On landing, the metal arm tips of a small quadcopter strike grass and gravel; this part takes the knocks at two of the four, 12,000 a year. The arm is 3 mm thick. From the motor's axis, x outward, its tip follows the corners (0, -5), (5.2, -7.5), (7.6, -3.4), (16, -3.4), (12.6, 2.2) and (5, 7.2), rounded by 3, 2.5, 2.5, 0.9, 9 and 2.6 mm. It has a triangular window with corners at (8.4, -1.7), (13.2, -1.7) and (8.4, 3.2). An M2 x 7 screw with a head 3.5 mm across and 1.1 mm high comes up from below at (4.24, -4.24) and ends in the motor's base, which lies on the arm and is tapped through its 2.5 mm. Another motor screw, with the same head right under the arm, sits at (4.24, 4.24). The aircraft weighs up to 0.39 kg. Above the arm, the spinning bell begins 3.8 mm up.

A shoe that is hit at every landing has to give and spring back, so it is moulded in TPU.

It lies under the tip and round its edge: a sole, 1 mm thick at the screw and 3.1 mm beyond x = 7 mm, and a wall that rises 0.7 mm above the arm, well below the bell. The pocket follows the arm's own outline with 0.05 mm of play, which stops the shoe from turning, so the single motor screw is enough to hold it. In front of the arm's point there is about 3 mm of soft material.

Round the screw a boss, 4.4 mm across, adds 0.5 mm under the sole. Boss, sole and arm make 4.5 mm, so the 7 mm screw uses all 2.5 mm of thread and ends flush with the top of the motor's base. The arm's window is repeated in the sole, which saves weight and lets grit fall through. The screw clamps through soft plastic and may relax, which is the price of needing no extra fastener.

The deeper sole is there for flat ground. The screw's steel head reaches 1.6 mm below the thin sole; with 1 mm everywhere, it would strike first and pass the blow to the motor's base. Beyond x = 7 mm, clear of the boss and the head, the sole goes 2.1 mm further down, which puts soft material 0.5 mm lower than the head.

The model, in CadQuery:

```python
"""Arm guard A. A shoe under and round the arm's tip, keyed by its pocket and held by one motor screw.

The origin lies on the motor's axis at the underside of the thin sole round the screw, 4 mm below the arm's top; x runs outward."""

import math
import cadquery as cq

CLEARANCE = 2.2
ARM_T = 3
MOTOR_CIRCLE = 12
# the two corners at x = -15 lie well clear of the guard
ARM_TIP = [(-15, -2.9, 1), (-8.2, -3.9, 4), (-5.4, -7.4, 2.6), (0, -5, 3), (5.2, -7.5, 2.5), (7.6, -3.4, 2.5), (16, -3.4, 0.9), (12.6, 2.2, 9),
           (5, 7.2, 2.6), (0, 5, 3), (-5.4, 7.4, 2.6), (-8.2, 3.9, 4), (-15, 2.9, 1)]
ARM_WINDOW = [(8.4, -1.7, 0.8), (13.2, -1.7, 0.8), (8.4, 3.2, 0.8)]
GUARD_OUTLINE = [(0.6, -3.4, 1), (1.2, -8, 2.5), (6.2, -8.6, 3), (9, -4.9, 4), (19.7, -6.3, 1.6), (15.8, 1.8, 12), (10.5, 5.8, 10), (6.7, 7.6, 0.5), (6.7, 0.5, 2), (4, -1.8, 2)]
GUARD_SOLE, GUARD_RIM, GUARD_PLAY = 1, 0.7, 0.05
GUARD_BOSS_D, GUARD_BOSS_H = 4.4, 0.5  # brings the screw's tip flush with the top of the motor's base
GUARD_PAD_FROM, GUARD_PAD_H = 7, 2.1  # beyond the screw the sole is so much deeper, and ends 0.5 lower than the screw's head


def rounded(corners, z=0):
    """A closed outline of straight lines at height z, with the given radius at each corner."""
    outline = cq.Workplane("XY", origin=(0, 0, z))
    for k, (x, y, radius) in enumerate(corners):
        here = cq.Vector(x, y)
        back, on = ((cq.Vector(*corners[j % len(corners)][:2]) - here).normalized() for j in (k - 1, k + 1))
        half = back.getAngle(on) / 2
        run = radius / math.tan(half)
        crown = here + (back + on).normalized() * (radius / math.sin(half) - radius)
        start, end = here + back * run, here + on * run
        outline = outline.lineTo(start.x, start.y) if k else outline.moveTo(start.x, start.y)
        outline = outline.threePointArc((crown.x, crown.y), (end.x, end.y))
    return outline.close()


def motor_holes():
    return [(MOTOR_CIRCLE / 2 * math.cos(a), MOTOR_CIRCLE / 2 * math.sin(a)) for a in map(math.radians, (45, 135, 225, 315))]


screw = motor_holes()[3]

pad = rounded(GUARD_OUTLINE).extrude(-GUARD_PAD_H).cut(
    cq.Workplane("XY").center(GUARD_PAD_FROM - 5, 0).box(10, 20, 10)
)
boss = cq.Workplane("XY").moveTo(*screw).circle(GUARD_BOSS_D / 2).extrude(-GUARD_BOSS_H)
pocket = rounded(ARM_TIP, GUARD_SOLE).offset2D(GUARD_PLAY).extrude(ARM_T + GUARD_RIM)

guard = (
    rounded(GUARD_OUTLINE)
    .extrude(GUARD_SOLE + ARM_T + GUARD_RIM)
    .union(pad)
    .cut(rounded(ARM_WINDOW).extrude(10, both=True))
    .cut(pocket)
    .union(boss)
    .cut(cq.Workplane("XY").moveTo(*screw).circle(CLEARANCE / 2).extrude(10, both=True))
)

result = guard
```
